A small fruit conveyor is tensioned and tracked by moving its lower pulley. On each side a screw pushes the pulley's bearing along slots; this part holds the screw. Two per conveyor, ten a year.

Datum: the pulley's nominal axis on the outer face of the 3 mm side plate; y up the slope, z across it, x outward.
- Bearing housing: 36 across, 13 high, sliding from y = -22 to 8. The screw pushes it away, down the slope.
- Screw: M6, 60 long, with a jam nut.
- Two 5.5 holes in the side plate at y = 40, z = ±13. Their screws come from inside, where the belt runs, so only low heads fit there.
- A rubber skirt begins at z = 26.
- On one side of the conveyor a brace, 50 deep and centred on z = 0, runs 25 outside the plate and covers the block and its screw.
- Push: about 250 N.
- Wet, and adjusted in the field.

The push should meet the bearing housing below its top, and a spanner must get round the screw, so the M6 thread runs 9 mm above the plate and the block is 18 high. It is 16 long, which gives the screw 16 mm of thread to wear on, and at y = 32 its front face still clears the housing's nearest position by 6.

Across the slope it measures 40. That holds the two M5 threads at ±13 with 7.5 mm of metal between them and the jack screw's thread, and leaves 6 to the skirt. The fixing screws thread into the block, so no nut is needed outside and only button heads face the belt.

250 N at 9 mm height tries to tip the block with 2.3 N m, little for two M5 screws. A plain milled block of 6061 with three tapped holes is strong enough and does not rust. A steel screw can seize in aluminium in the wet, so the jack screw goes in with anti-seize grease.

The side with the brace sets the thread's height. There the spanner has to come in from above or below, along the plate, and the ring of a 10 mm one is about 16 across: it needs 8 mm from the screw's axis to the plate. A block 14 high, with the thread 7 above the plate, would push nearer the housing's mid-height but miss that by 1 mm. At 9 the ring clears the plate by 1 mm, the screw reaches up to 12 and so still meets the 13 mm housing, and 7 mm stay free between the block and the brace.

The part in build123d (millimetres):

```python
"""Jack block.

The origin is the block's centre, at x = 9, y = 40, z = 0 from the brief's datum.
Here x runs across the slope, y along it and z outward from the plate.
"""

from math import acos, sin, tan
from build123d import *

BOTH = (-1, 1)
HANGING = (Align.CENTER, Align.CENTER, Align.MAX)
JACK = (40, 16, 18)  # high enough for a spanner's ring to pass between the jack screw and the plate
JACK_SCREWS = [(s * 13, 0) for s in BOTH]


def rounded(points, r=0):
    """A polygon whose corners have the radius r, or the radius that a point gives as its third number."""
    edges, ends = [], []
    for k, point in enumerate(points):
        here, radius = Vector(*point[:2]), point[2] if len(point) > 2 else r
        back, on = [(Vector(*points[(k + i) % len(points)][:2]) - here).normalized() for i in BOTH]
        half = acos(max(-1, back.dot(on))) / 2
        ends.append((here + back * (radius / tan(half)), here + on * (radius / tan(half))))
        if radius:
            edges.append(Edge.make_three_point_arc(ends[k][0], here + (back + on).normalized() * (radius / sin(half) - radius), ends[k][1]))
    edges += [Edge.make_line(a[1], b[0]) for a, b in zip(ends, ends[1:] + ends[:1]) if (a[1] - b[0]).length > 1e-6]
    face = Face(Wire(edges))
    return face if face.normal_at().Z > 0 else -face


def section_of(profile):
    """A turned piece's half section (radius, z), ready to revolve about z."""
    return Plane.XZ * rounded(profile)


def drill(plane, points, d, depth=None, point=False):
    """Holes into a face: through all, flat-bottomed, or ending in the drill's point."""
    with Locations(plane), Locations(*points):
        if depth is None:
            Hole(d / 2, 9000)
        elif point:
            add(Solid.revolve(section_of([(0, 0), (d / 2, 0), (d / 2, -depth), (0, -depth - 0.3 * d)]), 360, Axis.Z), mode=Mode.SUBTRACT)
        else:
            Cylinder(d / 2, depth, align=HANGING, mode=Mode.SUBTRACT)


with BuildPart() as part:
    Box(*JACK)
    drill(Plane.XY, JACK_SCREWS, 5)
    drill(Plane.XZ, [(0, 0)], 6)

result = part.part
```
